A toy car's wheel is a stack of three flat discs with an O-ring as its tyre. You design the one in the middle, which the tyre sits on.

- Tyre: silicone O-ring, 25 mm bore, 2.5 mm cord, stretched on by hand. It must roll at 38.5 mm outside diameter.
- Side discs: 37 mm across, clamped flat against both faces by a central screw.
- Shaft: 5.4 mm round with two flats 3.7 mm apart. It reaches 2.1 mm into this disc, ends 0.4 mm short of the outer face so that the screw clamps the discs, and turns it with up to 0.072 N m.
- Distributors order wheels with their own emblem in lots of 2,000, so there must be no tool to pay for.
- 200,000 a year in all, for indoor use.

Small lots without tooling point to laser-cut sheet, here acrylic, which cuts with a clean edge.

The tyre sets the diameter. Stretched by about a third, the O-ring's cord thins from 2.5 to about 2.15. A disc of 38.5 − 2 x 2.15 = 34.2 mm therefore brings the tyre to its rolling diameter. Between the 37 mm side discs this makes a groove 1.4 deep. The cord lies two thirds inside it and stands 0.75 proud to grip the floor.

At 2.5 thick the disc gives the thinned cord 0.35 of side room, so it drops in without being pinched.

The hole copies the shaft with 0.2 added: 5.6 round and 3.9 across flats. The disc slides on by hand, and the flats turn it without any load on the screw.

The model, in build123d:

```python
"""Middle disc."""

from build123d import *

UP = (Align.CENTER, Align.CENTER, Align.MIN)
TYRE_D = 38.5
TYRE_CORD = 2.15  # stretched by a third into its groove, where it pulls with 2.6 N
GROOVE_D, GROOVE_W = TYRE_D - 2 * TYRE_CORD, 2.5  # the middle disc: the cord lies on its rim, two thirds deep between the other two
HUB_PLAY = 0.2
SHAFT_D, SHAFT_FLATS = 5.4, 3.7  # the wheel's seat, as on a TT gear motor


def two_flats(play=0.0):
    with BuildSketch(mode=Mode.PRIVATE) as section:
        Circle((SHAFT_D + play) / 2)
        Rectangle(SHAFT_FLATS + play, 2 * SHAFT_D, mode=Mode.INTERSECT)
    return section.sketch


size = GROOVE_D
thickness = GROOVE_W

with BuildPart(mode=Mode.PRIVATE) as disc:
    Cylinder(size / 2, thickness, align=UP)
    extrude(two_flats(HUB_PLAY), thickness, mode=Mode.SUBTRACT)

result = disc.part
```
